- Job: the housing that pulls a cable plug into a switchgear socket, compresses its spring and encloses its rear. Datum: the socket face; distances run backward from it.
- Socket: three M8 screws on a 130 mm circle, holes within 0.3 mm. Their washers are 14.8 across. Metal must stop on the face.
- Spring: 89 outside, 72 inside, seated 28.5 behind the face; up to 1,700 N hot, 1,820 N if solid.
- Gasket: 122 outside, 93 inside, 10.5 thick plus a 0.9 bead on each face, relieved to 15.5 across round each screw.
- Tail seal: soft tape with a chamfered front end, 74.1 across at 61.5, tapering to 73.3 at 81.5; squeeze it 0.5 a side.
- Cable and braids: up to 72 across at 81.5, and 71 at 85.
- Earth: M6 screw with a 12 mm wide lug, outside the sealed space.
- Room once fitted: a 165 mm circle, 95 behind the face.
- Indoor, some condensation. 10,000 a year; dies without side slides.

The piece needs a wide flange, a spring chamber and a long thin tail in one sealed shell. At 10,000 a year that is a die casting, in A380. Everything drafts along the axis; face, spring seat and holes are machined afterwards.

- Three ears of 19 mm carry 9 mm holes, so the flange stays 129.5 across elsewhere and 149 over the ears.
- The gasket recess is 123 across and 10.5 deep, with a 94 mm rib that the gasket stretches round. Bosses of 14 mm keep metal round each screw.
- The chamber narrows to 90.5 at the seat, which leaves the spring 0.75 a side. Its wall is 3 mm.
- The tail runs to 85, past the seal. Its bore drafts at 1.2°, parallel to the seal, and a 76 mm lead-in guides it on. At the end it is 72.1 across and the wall is 2.2.
- An 8 mm fin under the flange takes the M6 earth screw, 56 from the axis, so its hole never enters the chamber.

CAD program (build123d, mm):

```python
"""Bell flange."""

from math import cos, radians, sin, tan
from build123d import *

BELL_H = 85
WALL = 3
FLANGE_D, FLANGE_T = 129.5, 14
BOLT_CIRCLE, BOLTS, BOLT_HOLE = 130, 3, 9  # EN 50181 size 3: three M8
EAR_D, EAR_BLEND = 19, 5
EAR_ANGLES = range(0, 360, 360 // BOLTS)
EARS = [(BOLT_CIRCLE / 2 * cos(radians(a)), BOLT_CIRCLE / 2 * sin(radians(a))) for a in EAR_ANGLES]
BOSS_D = 14  # wall round each screw, inside the recess
RECESS_D, RECESS_DEPTH = 123, 10.5
RIB_D, RIB_DEPTH = 94, 5.5  # set outward by the draft of the chamber
CHAMBER_D, SEAT_DEPTH = 90.5, 28.5
TAIL_D, TAIL_END_D, TAIL_TAPER, TAIL_BORE = 80, 76.5, 24, 74.5
LEAD_IN_D, LEAD_IN_L = 76, 2.5  # leads the tail over its seal
DRAFT, CORE_DRAFT, RECESS_DRAFT = 0.8, 1.2, 2  # die-casting draft
CAST_R = 1
FIN_T, FIN_REACH, FIN_R, EARTH_R, EARTH_DEPTH = 8, 62.5, 0.8, 56, 23
EARTH_D = 6


def slope(length, angle):
    return length * tan(radians(angle))


def corners(sketch, *points):
    """The vertices of a sketch that lie at these points."""
    return [sketch.vertices().sort_by_distance(point)[0] for point in points]


def tail_bore_r(depth):
    """The radius inside the bell's tail at this depth under its face."""
    return TAIL_BORE / 2 - slope(depth - SEAT_DEPTH, CORE_DRAFT)


def earth_seat():
    """Where the lug lies on the bell's fin; z points out of that drafted face."""
    return Location((FIN_T / 2 - slope(EARTH_DEPTH - FLANGE_T + CAST_R, DRAFT), EARTH_R, -EARTH_DEPTH), (0, 90 + DRAFT, 0))


drilled = True

step, knee = SEAT_DEPTH + WALL, BELL_H - TAIL_TAPER
rib_root = (RIB_D / 2 + slope(RECESS_DEPTH - RIB_DEPTH, RECESS_DRAFT), -RECESS_DEPTH)
flange_root = (CHAMBER_D / 2 + WALL + slope(step - FLANGE_T, DRAFT), -FLANGE_T)
step_edge, tail_root = (CHAMBER_D / 2 + WALL, -step), (TAIL_D / 2 + slope(knee - step, DRAFT), -step)
seat_root, floor_r = (CHAMBER_D / 2, -SEAT_DEPTH), (RIB_D + RECESS_D) / 4
lead_in = (LEAD_IN_D / 2, -SEAT_DEPTH), (tail_bore_r(SEAT_DEPTH + LEAD_IN_L), -SEAT_DEPTH - LEAD_IN_L)
with BuildPart() as bell:
    # flange with three ears
    with BuildSketch() as flange:
        Circle(FLANGE_D / 2)
        with PolarLocations(BOLT_CIRCLE / 2, BOLTS):
            Circle(EAR_D / 2)
        fillet(flange.vertices().sort_by_distance((0, 0))[:2 * BOLTS], EAR_BLEND)
    extrude(amount=-FLANGE_T)
    draft(bell.faces().filter_by(GeomType.CYLINDER), Plane.XY, -DRAFT)
    fillet(bell.edges().group_by(Axis.Z)[0], CAST_R)
    # gasket recess
    with BuildPart(mode=Mode.SUBTRACT) as recess:
        with BuildSketch() as outline:
            Circle(RECESS_D / 2)
            with PolarLocations(BOLT_CIRCLE / 2, BOLTS):
                Circle(BOSS_D / 2, mode=Mode.SUBTRACT)
            fillet(outline.vertices(), 2 * CAST_R)
        extrude(amount=-RECESS_DEPTH)
        draft(recess.faces().filter_by(GeomType.CYLINDER), Plane.XY, -RECESS_DRAFT)
        fillet(recess.edges().group_by(Axis.Z)[0], CAST_R)
    # rib, spring chamber and tail
    Hole(floor_r)
    with BuildSketch(Plane.XZ) as section:
        Polygon((floor_r, -RECESS_DEPTH), rib_root, (RIB_D / 2, -RIB_DEPTH),
                (CHAMBER_D / 2 + slope(SEAT_DEPTH - RIB_DEPTH, CORE_DRAFT), -RIB_DEPTH), seat_root,
                *lead_in, (tail_bore_r(BELL_H), -BELL_H), (TAIL_END_D / 2, -BELL_H),
                (TAIL_D / 2, -knee), tail_root, step_edge, flange_root, (floor_r, -FLANGE_T), align=None)
        fillet(corners(section, rib_root, seat_root, tail_root, step_edge, flange_root), CAST_R)
    revolve()
    # earth fin, outside the sealed chamber
    with BuildSketch(Plane.XY.offset(CAST_R - FLANGE_T)):
        fin_root = (CHAMBER_D + WALL) / 2
        with Locations((0, fin_root)):
            RectangleRounded(FIN_T, FIN_REACH - fin_root, CAST_R, align=(Align.CENTER, Align.MIN))
    extrude(amount=step - FLANGE_T - CAST_R / 2, dir=(0, 0, -1), taper=DRAFT)
    fillet(bell.edges(Select.NEW).sort_by(Axis.Z)[1:], FIN_R)
    if drilled:
        with Locations(*EARS):
            Hole(BOLT_HOLE / 2)
        with Locations(earth_seat()):
            Hole(EARTH_D / 2, FIN_T + 1)

result = bell.part
```
